- Tells two inductive switches that a steered fork has reached 90° to the left or right. It turns with the fork.
- Datum: the steering axis, at the height of the fork's flat top. With the wheel straight, the flag points to the rear.
- The switches look down from 68 mm above, one on each side, 111 mm from the axis. Their rated range on steel is 6 mm.
- The fork's top is flat out to 74 mm behind the axis. A 100 mm kingpin rises from it.
- Over the fork hangs a fixed bearing housing of 94 mm radius. Its underside is 30 mm up, and bolt heads hang to 23.6 mm.
- Grease, dust and knocks from straw. 30 a year.

The flag has to pass under the housing and then rise beside it, so it is a cranked finger, cut from 8 mm S235 in one piece. A bent strip would need a fixture to hold the tip's height.

Its foot stands on the fork from 56 to 72 mm behind the axis: outside the kingpin and still on the flat. From there the arm runs outward with its top at 16 mm, which leaves 7.6 mm under the bolt heads. The underside lifts toward the tip, clear of the fork's rounded edge.

The upright part lies between 100 and 116 mm from the axis, so it passes the housing with 6 mm to spare and crosses under the switches' centres at 111. It ends 65 mm up. That is a gap of 3 mm. The rated 6 mm holds for a steel square of at least 18 mm, and only 81% of it, 4.9 mm, is sure. The flag's end is just 8 x 16 mm, so it is sensed from nearer still. That leaves less than 1.9 mm for weld distortion and bearing play, which is too little to trust. So once the fork is in, measure the gap at both locks and shim the switches down until it is 2 mm.

At 8 mm thick it is also stiff enough to shrug off straw.

CAD program (CadQuery, mm):

```python
"""Switch flag, drawn lying on its side.

x runs rearward from the steering axis, y up from the fork's top, z through the thickness; the steering axis lies in the plane z = 4.
"""

import cadquery as cq


def plate(points, thickness):
    """A flat plate on z = 0."""
    return cq.Workplane("XY").polyline(points).close().extrude(thickness)


def make_switch_flag():
    return plate([(56, 0), (72, 0), (116, 8), (116, 65), (100, 65), (100, 22), (90, 16), (56, 16)], 8)


result = make_switch_flag()
```
